The base of a vacuum pump hangs from the housing and carries the rotor, motor and stators. Heights in mm from its underside; angles from the vent.
- Housing: seat 69, bore 117, four M6 on 132 from 37.5°.
- Lowest stator rim: 81.25, in a 113 skirt. Rotor disc, 104 across, from 78.
- Upper bearing 22 x 7 at 58, two 2 mm rubber rings, end play 0.04. Retainer 44 at 65, three M3 on 36.
- Motor 48 x 18, middle at 38.5.
- Lower bearing's carrier, 38 across, up to 19.4. Its spring, 72, at 10, three M3 on 63.
- Cover 102 at 6, six M4 on 90.
- Outlet M18 x 1 (270°) and six-wire socket (200°) at 43.5. At 90°: purge M12 x 1.5 at 51, earth M4 at 33.
- Probe 3 x 12 by the upper bearing.
- Wire clip (165°) and earth lug (88°): one M3 each from below, 29.8 from the axis, at 15.4.
- Cooling plate: four M5 on 116.

Vacuum inside, 20 W, 80 °C. 1,500 a year.

Everything locates on this part, and it must also shed heat, so I turn it from 6061 bar and mill the ports. Bearing seat, retainer recess and spigot are cut in one chucking, which keeps the rotor true to the stators. The spigot is 116.9 mm in the housing's 117.

The bearing's room is 7.04 mm high, which gives the 0.04 end play. A 25.4 mm groove squeezes the rubber rings from 2 to 1.7 mm, and 22.14 mm lands beside it stop a jolt.

The motor's seat is 0.06 mm tight. At 80 °C aluminium outgrows iron by about 0.03 mm on 48, so half the grip remains.

A 14 mm hole drains the sump under the last disc to the outlet. An 8 mm duct takes the motor's wires up to the socket's hole, and its mouth is chamfered to spare them. Four grooves, 3 mm wide and 6 deep, cool the outside.

CAD program (build123d, mm):

```python
"""Base."""

from build123d import *

BODY_D = 145
EDGE, LEAD = 0.3, 0.8  # broken edges; lead-in of seats
FIN_GAP, FIN_PITCH, FIN_ROOT_D = 3, 5.6, 133
BAND_D = BODY_D - 1  # the shallow band below the housing's seat
PITCH = {3: 0.5, 4: 0.7, 5: 0.8, 6: 1, 8: 1.25, 12: 1.5, 18: 1}
TAP_DRILL = {3: 2.5, 4: 3.3, 5: 4.2, 6: 5, 8: 6.8, 12: 10.5, 18: 17}
FORELINE_AT = 270
SOCKET_AT = 200
MARK_AT = -11.5
PURGE_AT = 90
BOLT_AT = 37.5
BOLTS = 4
BOLT_PCD = 132
MARK_D, MARK_DEPTH = 4, 0.3  # witness mark across the seam
SEAM_Z, BASE_FINS, BASE_BAND = 69, 4, (60, 64)
BOLT_HOLE, BOLT_CBORE, BOLT_HEAD_Z = 6.6, 10.5, 44
CBORE_SEAM = 70  # the counterbores' round faces begin near the roots of the grooves that cross them
SPIGOT_D, SPIGOT_PLAY = 117, 0.1
SUMP_Z = 75  # room under the last disc
EXHAUST_D, EXHAUST_R, EXHAUST_Z = 14, 36, 36
DUCT_D, DUCT_R, DUCT_Z = 8, 30.5, 58  # for the leads
PROBE_HOLE, PROBE_R = 3.1, 28.5  # for the thermistor
KIT_M, KIT_PCD, KIT_HOLES = 5, 116, 4  # for a fan or water plate
KIT_TAP, COVER_TAP, SMALL_TAP, PORT_TAP, PURGE_TAP, EARTH_TAP = 10, 8, 7.5, 21.5, 15, 10  # thread depths
PORT_Z, FORELINE_SEAT, FORELINE_CBORE = 43.5, 69, 29
SOCKET_SEAT, SOCKET_POCKET, SOCKET_CORNER, SOCKET_HOLE = 70, 26, 3.5, 14.5
PURGE_Z, PURGE_SEAT, PURGE_SPOT, PURGE_M, PURGE_D = 51, 71, 18, 12, 6
EARTH_Z = 33
EARTH_FLAT = 10
EARTH_M = 4
ROTOR_Z = 176
ROWS = [  # root diameter, height, angle at the tip, blades, gap below
    (56, 4, 40, 36, 7),
    (54, 4, 40, 36, 7),
    (54, 3.4, 30, 36, 4.4),
    (62, 3.4, 20, 32, 4.4),
    (62, 3.4, 20, 32, 4.4),
    (72, 3.4, 16, 30, 4.4),
    (72, 3.4, 16, 30, 4.4),
    (82, 3.4, 16, 30, 0.6)]
ROW_TOPS = [sum(row[1] + row[4] for row in ROWS[:i]) for i in range(len(ROWS) + 1)]
DISCS = 3
DISC_T = 3
DRAG_PITCH = 11
DRAG_GAP = 0.25
ROTOR_L = ROW_TOPS[-1] + DISCS * DRAG_PITCH
STACK_Z = ROTOR_Z - ROTOR_L + DISC_T + DRAG_GAP
DRAG_BORE = 109
DRAG_NEST_D = 113
LAND_H = 1.8
NEST_PLAY = 0.06
BEARING_D = 22
BEARING_W = 7
LIP_D = 18.5
UPPER_Z, LOWER_Z, FLOAT = 58, 12, 0.04  # lower faces of the bearings; end play under the upper race, which takes thrust both ways
DAMPER_SEAT = 25.4
DAMPER_GROOVE = 4.8
STOP_D = BEARING_D + 0.14  # lands beside the dampers stop a jolt when the discs have used 0.15 of their gap
MOTOR_D = 48
MOTOR_L = 18
MOTOR_ROOM_D = 45
MOTOR_ROOM_Z = 55
MOTOR_SEAT = MOTOR_D - 0.06  # still 0.03 tight at 80 C
MOTOR_Z = (UPPER_Z + LOWER_Z + BEARING_W) / 2
RETAINER_D = 44
RETAINER_PCD = 36
RETAINER_Z = UPPER_Z + BEARING_W
RETAINER_SEAT = RETAINER_D + SPIGOT_PLAY  # centres the retainer's bore round the shaft
SMALL_M = 3
HUB_SCREWS = 3
CUP_ROOM_D = 53
CUP_ROOM_Z = 22
CUP_ROOM_MOUTH = 1
SPRING_Z = 10
SPRING_PCD = 63
COVER_D = 102
COVER_Z = 6
COVER_SPIGOT = 72
COVER_PCD = 90
COVER_SCREWS = 6
COVER_M = 4
PORT_BORE = 12
PORT_M = 18
SOCKET_HOLES = 18.3
SOCKET_BACK = 14
LUG_AT = 88
CLIP_AT = 165
LEDGE_Z, LEDGE_R, WIRE_EDGE = 15.4, 29.8, 0.5  # earth lug and clip are screwed to ledges in the room's wall; chamfer where wires enter a hole
CLIP_W = 7
BAY_R, BAY_W = 26.8, 18
BAYS = {  # in the room's wall: place, radius to the middle of the round end, width, ceiling
    "leads": (SOCKET_AT - 2, BAY_R, BAY_W, CUP_ROOM_Z),
    "earth lug": (LUG_AT + 7, BAY_R, BAY_W, LEDGE_Z),
    "clip": (CLIP_AT, LEDGE_R, CLIP_W + 1, LEDGE_Z)}  # its sides keep the clip from turning
COVER_SEAL = (72, 2.5)
PORT_SEAL = (18, 2)
SOCKET_SEAL = (SOCKET_BACK, 2)
SQUEEZED = 0.76
UP, DOWN = (Align.CENTER, Align.CENTER, Align.MIN), (Align.CENTER, Align.CENTER, Align.MAX)
FLIP = Rot(180, 0, 0)


def step(seal):
    """Diameter and depth of the step that holds a face seal."""
    return seal[0] + 2.6 * seal[1], SQUEEZED * seal[1]


def side(angle, radius, z):
    """A place on the body's side, with z pointing outward and y upward."""
    return Rot(0, 0, angle) * Location(Plane.YZ) * Pos(0, z, radius)


def under(angle, radius, z):
    """A place in the base's underside, with z pointing down and x outward."""
    return Rot(0, 0, angle) * Pos(radius, 0, z) * FLIP


def circle(pcd, count, start=0):
    return [tuple(Vector(pcd / 2, 0).rotate(Axis.Z, start + 360 * i / count))[:2] for i in range(count)]


def half_section(*corners):
    """The face that is revolved about z. A corner is (diameter, z) or (diameter, z, chamfer)."""
    points, outline = [Vector(c[0] / 2, 0, c[1]) for c in corners], []
    for i, (corner, p) in enumerate(zip(corners, points)):
        neighbours = points[i - 1], points[(i + 1) % len(points)]
        outline += [p + (q - p).normalized() * corner[2] for q in neighbours] if corner[2:] else [p]
    return Face(Wire.make_polygon(outline))


def groove(root_d, low, high):
    """Corners of a groove in the body's outside, going up."""
    return [(BODY_D, low, EDGE), (root_d, low), (root_d, high), (BODY_D, high, EDGE)]


def fins(low, count):
    return [c for i in range(count) for c in groove(FIN_ROOT_D, low + i * FIN_PITCH, low + i * FIN_PITCH + FIN_GAP)]


def bore(d, depth, above=0.0):
    """A flat-bottomed hole down from the current places."""
    with Locations((0, 0, above)):
        Cylinder(d / 2, depth + above, align=DOWN, mode=Mode.SUBTRACT)


def wire_hole(d, depth):
    bore(d, depth)
    Cone(d / 2, d / 2 + WIRE_EDGE, WIRE_EDGE, align=DOWN, mode=Mode.SUBTRACT)


def drill_depth(m, depth):
    return depth + 3 * PITCH[m]


def tapped(m, depth):
    bore(m, depth)
    bore(TAP_DRILL[m], drill_depth(m, depth))


def damper_seat(z):
    """Corners of the bore round a bearing that stands on z, going down."""
    top, bottom = z + (BEARING_W + DAMPER_GROOVE) / 2, z + (BEARING_W - DAMPER_GROOVE) / 2
    return [(STOP_D, top), (DAMPER_SEAT, top), (DAMPER_SEAT, bottom), (STOP_D, bottom)]


def land(outside, nest, inside, z):
    """Corners of the raised seat that carries a stator's rim and centres the ring above, going inward."""
    return [(outside, z - LAND_H, EDGE), (nest - NEST_PLAY, z - LAND_H), (nest - NEST_PLAY, z), (inside, z)]


CLIP, LUG = under(CLIP_AT, LEDGE_R, LEDGE_Z), under(LUG_AT, LEDGE_R, LEDGE_Z)

motor_top, (seal_d, seal_h) = MOTOR_Z + MOTOR_L / 2, step(COVER_SEAL)
spigot = SPIGOT_D - SPIGOT_PLAY
with BuildPart() as base:
    revolve(half_section(
        (BODY_D, 0, EDGE), *fins(FIN_GAP, BASE_FINS), *groove(BAND_D, *BASE_BAND), (BODY_D, SEAM_Z, EDGE),
        (spigot, SEAM_Z), *land(spigot, DRAG_NEST_D, DRAG_BORE, STACK_Z), (DRAG_BORE, SUMP_Z),
        (RETAINER_SEAT, SUMP_Z, EDGE), (RETAINER_SEAT, RETAINER_Z), (STOP_D, RETAINER_Z, EDGE), *damper_seat(UPPER_Z),
        (STOP_D, UPPER_Z - FLOAT), (LIP_D, UPPER_Z - FLOAT), (LIP_D, MOTOR_ROOM_Z), (MOTOR_ROOM_D, MOTOR_ROOM_Z),
        (MOTOR_ROOM_D, motor_top), (MOTOR_SEAT, motor_top), (MOTOR_SEAT, CUP_ROOM_Z, LEAD),
        (CUP_ROOM_D, CUP_ROOM_Z), (CUP_ROOM_D, SPRING_Z, CUP_ROOM_MOUTH), (COVER_SPIGOT, SPRING_Z), (COVER_SPIGOT, COVER_Z + seal_h),
        (seal_d, COVER_Z + seal_h), (seal_d, COVER_Z), (COVER_D + 1, COVER_Z), (COVER_D + 1, 0, EDGE)), Axis.Z)
    # From below: bolts, cooling kit, cover, spring
    with Locations(FLIP):
        with PolarLocations(BOLT_PCD / 2, BOLTS, -BOLT_AT), Locations(Rot(0, 0, CBORE_SEAM)):
            bore(BOLT_CBORE, BOLT_HEAD_Z)
            bore(BOLT_HOLE, SEAM_Z)
        with Locations(*circle(KIT_PCD, KIT_HOLES)):
            tapped(KIT_M, KIT_TAP)
    with Locations(*[Pos(*p, COVER_Z) * FLIP for p in circle(COVER_PCD, COVER_SCREWS)]):
        tapped(COVER_M, COVER_TAP)
    with Locations(*[Pos(*p, SPRING_Z) * FLIP for p in circle(SPRING_PCD, HUB_SCREWS)]):
        tapped(SMALL_M, SMALL_TAP)
    # For the wiring: bays, duct, threads for clip and earth lug
    for angle, radius, width, ceiling in BAYS.values():
        with Locations(under(angle, radius, SPRING_Z)):
            bore(width, ceiling - SPRING_Z)
            Box(width, width, ceiling - SPRING_Z, align=(Align.MAX, Align.CENTER, Align.MAX), mode=Mode.SUBTRACT)
    with Locations(under(SOCKET_AT, DUCT_R, CUP_ROOM_Z)):
        wire_hole(DUCT_D, DUCT_Z - CUP_ROOM_Z)
    with Locations(CLIP, LUG):
        tapped(SMALL_M, SMALL_TAP)
    # From above: retainer, thermistor, exhaust
    with Locations(*[(*p, RETAINER_Z) for p in circle(RETAINER_PCD, HUB_SCREWS)]):
        bore(SMALL_M, RETAINER_Z - MOTOR_ROOM_Z)
    with Locations(Rot(0, 0, SOCKET_AT) * Pos(PROBE_R, 0, SUMP_Z)):
        wire_hole(PROBE_HOLE, SUMP_Z - DUCT_Z)
    with Locations(Rot(0, 0, FORELINE_AT) * Pos(EXHAUST_R, 0, SUMP_Z)):
        bore(EXHAUST_D, SUMP_Z - EXHAUST_Z)
    # Ports
    with Locations(side(FORELINE_AT, FORELINE_SEAT, PORT_Z)):
        bore(FORELINE_CBORE, 0, above=5)
        bore(*step(PORT_SEAL))
        tapped(PORT_M, PORT_TAP)
        bore(PORT_BORE, FORELINE_SEAT - EXHAUST_R)
    with Locations(side(PURGE_AT, PURGE_SEAT, PURGE_Z)):
        bore(PURGE_SPOT, 0, above=3)
        tapped(PURGE_M, PURGE_TAP)
        bore(PURGE_D, PURGE_SEAT - MOTOR_ROOM_D / 2 + 1)
    with Locations(side(PURGE_AT, PURGE_SEAT, EARTH_Z)):
        Box(BODY_D, EARTH_FLAT, 3, align=UP, mode=Mode.SUBTRACT)
        tapped(EARTH_M, EARTH_TAP)
    with BuildSketch(side(SOCKET_AT, SOCKET_SEAT, PORT_Z)):
        RectangleRounded(SOCKET_POCKET, SOCKET_POCKET, SOCKET_CORNER)
    extrude(amount=5, mode=Mode.SUBTRACT)
    with Locations(side(SOCKET_AT, SOCKET_SEAT, PORT_Z)):
        bore(*step(SOCKET_SEAL))
        bore(SOCKET_HOLE, SOCKET_SEAT - DUCT_R)  # deburred where it meets the duct
        with GridLocations(SOCKET_HOLES, SOCKET_HOLES, 2, 2):
            tapped(SMALL_M, SMALL_TAP)
    with Locations(side(MARK_AT, BODY_D / 2, SEAM_Z)):
        bore(MARK_D, MARK_DEPTH, above=1)

result = base.part
```
